This pin holds the fixed end of the hydraulic ram that pushes a mower's track outward.

Along the pin's axis, from the outer face of the first lug:
- first lug, 0 to 10 mm
- gap for the ram's eye, 10 to 42.8 mm; the eye is 32 mm wide and bushed for a 20 mm pin
- second lug, 42.8 to 52.8 mm

Both lugs have holes of 20.2 mm. The ram pushes with up to 27.5 kN and swings only a little. The pin goes in from one side, and must come out again in the field with hand tools. It sits under the chassis in mud and water, inside a belly pan that four M6 bolts hold from below. Two per machine, 120 a year.

The lugs hold the pin at both ends, so it sees double shear and bending. At 19.9 mm diameter the shear is 27,500 / (2 x 311) = 44 MPa. Bending decides: 13.75 kN on a lever of 13.4 mm is 184 N m, or 238 MPa. 42CrMo4 carries that with a good margin; mild steel would be at its yield.

A head of 28 mm diameter and 5 mm height stops the pin at the first lug. Beyond the second, a groove of 19 mm takes a standard 20 mm circlip, with 0.5 mm of end play. To remove the pin, the belly pan comes off first, with a 10 mm spanner, as its wall leaves too little room behind the head; then circlip pliers are all it takes. The tip has a 1 mm chamfer to find the far hole.

The part is turned from bar in one chucking and parted off, then zinc-plated against the wet.

CAD program (FreeCAD, mm):

```python
"""Spread base pin."""

import FreeCAD as App
import Part
from FreeCAD import Vector

CIRCLIP = {8: (7.6, 0.8, 1.5), 12: (11.5, 1, 2.1), 20: (19, 1.2, 2.6), 25: (23.9, 1.2, 3), 30: (28.6, 1.5, 3.5)}  # DIN 471: groove, thickness, width
PIN_PLAY = 0.1
LEAD_IN = 1
LUG_T = 10
SPREAD_RAM_PIN = 20
SPREAD_RAM_EYE = 32
SPREAD_FORK = SPREAD_RAM_EYE + 0.8


def turned(profile):
    """Revolves (diameter, z) corners about z."""
    points = [Vector(d / 2, 0, z) for d, z in profile]
    face = Part.Face(Part.makePolygon(points + points[:1]))
    solid = face.revolve(Vector(0, 0, 0), Vector(0, 0, 1), 360)
    return Part.makeSolid(solid.Shells[0])


def clip_seat(size, grip):
    """Where a pin's circlip lies, from under its head."""
    return grip + 0.5


def pin_head(size):
    return size + 2 * round(size / 5), round(size / 4)


def make_pin(size, grip):
    """A headed pivot pin; its shank points to -z and ends in a groove to DIN 471."""
    (groove, thickness, _), d, seat = CIRCLIP[size], size - PIN_PLAY, -clip_seat(size, grip)
    (head, height), end, edge = pin_head(size), seat - thickness - 0.1 - round(size / 8 + 1.5), min(LEAD_IN, size / 16)
    return turned([(0, height), (head - 2 * edge, height), (head, height - edge), (head, 0), (d, 0), (d, seat), (groove, seat), (groove, seat - thickness - 0.1),
                   (d, seat - thickness - 0.1), (d, end + edge), (d - 2 * edge, end), (0, end)])


result = make_pin(SPREAD_RAM_PIN, SPREAD_FORK + 2 * LUG_T)  # diameter, grip
Part.show(result)
```
